A toy robot's ray gun is made in two halves that close round its barrel. The barrel should look like part of a machine, in red, and must not be able to take or fire a projectile.

Measured forward along the barrel's axis from the gun's datum:
- The closed halves form a hole 13.1 mm across in a front wall that lies between about 5.1 and 6.8 mm.
- Behind that wall there is a space 25 mm across, from 2 mm to the wall.
- The barrel may reach to 60 mm.
- It must stay in under a 90 N pull.
- The whole gun should weigh about 25 g.
- Yearly need: 100,000.

A flange behind the gun's front wall holds the barrel without relying on cement. It is 16 mm across and 1.8 mm thick. A 13 mm neck passes through the hole. The 90 N pull is hardest on the neck round its bore: 90 / (π/4 × (13² - 10.4²)) = 1.9 MPa, which is little for ABS.

The barrel is hollow to save weight and to avoid sink marks. Its bore is about 10.4 mm at the rear and stops 2 mm short of the muzzle, so the front is closed.

Thirteen rings of 15.4 mm at a pitch of 2.5 mm give the look. They can't be drawn lengthwise, so the mould parts along the barrel's axis and a side core pulls out of the rear for the bore. Two small pips near the muzzle are ornament. Red ABS needs no paint.

The part in OpenSCAD (millimetres):

```openscad
// Barrel.

$fn = 96;

WALL = 2;
RIB_DRAFT = 0.6;
BARREL_D = 15;
BARREL_L = 45;
BARREL_RIBS = 13;
BARREL_PITCH = 2.5;
BARREL_NECK = 13;
BARREL_START = 2.9;

r = BARREL_D / 2;
start = 7.1;
end = start + BARREL_RIBS * BARREL_PITCH;
ribs = [
    for (k = [0 : BARREL_RIBS - 1], f = [[0, 0.5], [0.3, -0.2], [0.7, -0.2]])
        [r - f[1], start + (k + f[0]) * BARREL_PITCH]
];

// The rounded rim, between the wall and the slightly conical end
rim_r = 0.8;
rim_steps = 16;
shoulder = [r - 0.5, 6.6 + BARREL_L];
tip = [1, 7 + BARREL_L];
slope = atan((tip[1] - shoulder[1]) / (shoulder[0] - tip[0]));
rim_centre = [shoulder[0] - rim_r, shoulder[1] + rim_r * tan(slope) - rim_r / cos(slope)];
rim = [
    for (i = [0 : rim_steps])
        let (a = (90 - slope) * i / rim_steps)
            rim_centre + rim_r * [cos(a), sin(a)]
];

// A pin of diameter d, which narrows toward its top by the draft.
module peg(d, h, draft = 0) {
    cylinder(h = h, r1 = d / 2, r2 = d / 2 - h * tan(draft));
}

// A feature on the right, and its mirror image on the left.
module twins() {
    children();
    mirror([1, 0, 0]) children();
}

module barrel_bore() {
    translate([0, 1, 0])
        rotate([-90, 0, 0])
            peg(BARREL_NECK - 2.6, 6 + BARREL_L - WALL, RIB_DRAFT);
}

module barrel_body() {
    rotate([-90, 0, 0])
        rotate_extrude()
            polygon(concat(
                [
                    [0, BARREL_START],
                    [8, BARREL_START],
                    [8, 4.7],
                    [BARREL_NECK / 2, 4.8],
                    [BARREL_NECK / 2, start - 0.1]
                ],
                ribs,
                [[r - 0.5, end]],
                rim,
                [tip, [0, tip[1]]]
            ));
}

difference() {
    union() {
        barrel_body();
        twins()
            translate([r - 1.2, BARREL_L, 0])
                rotate([0, 90, 0])
                    peg(2.6, 2.2);
    }
    barrel_bore();
}
```
